At each end of a rodless cylinder, a urethane seal belt, a spacer and a thin steel strip lie stacked in a groove 10.4 mm wide across the end cover. This piece clamps the stack down. The cover's face is 42 mm across the groove and 17 or 18 mm along it. In the groove's middle, 9 mm from the cylinder's tube, a 3 mm pin stands 2.6 mm proud of the face; M3 threads 7 mm deep lie 9 mm to each side of it. Unclamped, the stack stands 0.25 mm above the face; clamped, it must lie flush. The place is dry and slightly dusty. 600 are needed a year.

All the cap does is press a rubber belt down by 0.25 mm, so a plastic plate is strong enough. I cut it from 4 mm acetal sheet on the laser, which needs no tool and finishes the part in one step.

It is flat underneath. When the screws are tight it rests on the cover's face, and the face, not the screw torque, sets the squeeze. At 16 × 29 mm it stays within the cover's 17 mm and leaves 5.5 mm of material beyond each screw's centre. Three equal holes of 3.4 mm take the two M3 screws and the pin. The pin ends 1.4 mm below the outer face. The corners are rounded to 2 mm, and the piece fits either way up.

CAD program (FreeCAD, mm):

```python
"""Belt cap."""

import FreeCAD as App
import Part
from FreeCAD import Vector

CENTRE = [(0, 0)]
CLEAR = {2.5: 2.9, 3: 3.4, 4: 4.5, 5: 5.5, 6: 6.6, 8: 9}


def stacked(u, v):
    return [(u, -v), (u, v)]


CAP_T = 18
BAND_SCREW_Z = 9
BAND_CAP_T = 4

width = CAP_T - 2
length = 2 * BAND_SCREW_Z + 11

cap = Part.makeBox(width, length, BAND_CAP_T, Vector(-width / 2, -length / 2, 0))
corners = [e for e in cap.Edges if e.BoundBox.ZLength > BAND_CAP_T / 2]
cap = cap.makeFillet(2, corners)

holes = [
    Part.makeCylinder(CLEAR[3] / 2, BAND_CAP_T + 2, Vector(x, y, -1))
    for x, y in stacked(0, BAND_SCREW_Z) + CENTRE
]
cap = cap.cut(holes)

result = cap
Part.show(result)
```
